- Cools a pump motor that loses about 200 W, all day, by blowing air forward over the housing.
- Datum: the shaft's 16 mm shoulder; distances run rearward.
- Shaft behind the shoulder: 12 mm diameter, 18 mm long, about 2,850 rpm. One flat, 5 mm from the axis, starts at 4 mm. A circlip groove starts at 12 mm, and the clip is fitted with pliers from behind.
- Motor end shield: its hub ends 2.5 mm ahead of the datum.
- Cowl around the fan: about 131 mm across inside at mid-side. Air enters through its rear grille, whose inner face is at 40 mm, and leaves at its open front.
- Hosed plant rooms.
- 20,000 a year, fitted by hand at a bench.

Air comes in from behind and has to go out round the rim, so this is a small radial fan: a 108 mm disc at the front with seven blades reaching 26 mm rearward. It leaves about 11 mm to the cowl's sides for the air to turn forward, and 14 mm to the grille.

The blades are flat and radial. Disc, blades and hub then draw straight out of a two-plate mould. Polypropylene does not rust and is light on the shaft end. Blades of 2.2 mm on a 2 mm disc cool evenly.

The hub is 12 mm long, to fill the space between shoulder and circlip. Its bore is 0.09 mm smaller than the shaft, so it grips without rattling, and a flat in the bore takes the torque. The first 4.5 mm of the bore is round and slightly open, because the shaft's flat only starts at 4 mm. Behind the hub the blades are cut back to 22 mm diameter, which makes room for the pliers.

The part in build123d (millimetres):

```python
"""Fan."""

from build123d import *

BOTTOM = (Align.CENTER, Align.CENTER, Align.MIN)
FAN_SHAFT = 12
FAN_FLAT = 5
FAN_X, FAN_D, FAN_H, FAN_HUB, FAN_BLADES = 352, 108, 26, 12, 7
WALL = 2
FAN_FLAT_X = FAN_X + 4

with BuildPart() as fan:
    Cylinder(FAN_D / 2, WALL, align=BOTTOM)
    Cone(9.2, 8.8, FAN_HUB, align=BOTTOM)
    with BuildSketch(), PolarLocations(FAN_D / 4 + 3.5, FAN_BLADES):
        Rectangle(FAN_D / 2 - 9, 2.2)
    extrude(amount=FAN_H, taper=0.8)
    with BuildSketch():  # pushed on, and driven by the flat
        Circle(FAN_SHAFT / 2 - 0.045)
        split(bisect_by=Plane.XZ.offset(-FAN_FLAT))
    extrude(amount=FAN_HUB, mode=Mode.SUBTRACT)
    with Locations((0, 0, FAN_HUB)):  # room for the circlip's pliers
        Cone(11, 12, FAN_H, align=BOTTOM, mode=Mode.SUBTRACT)
    Cone(FAN_SHAFT / 2 + 0.3, FAN_SHAFT / 2, FAN_FLAT_X - FAN_X + 0.5, align=BOTTOM, mode=Mode.SUBTRACT)

result = fan.part
```
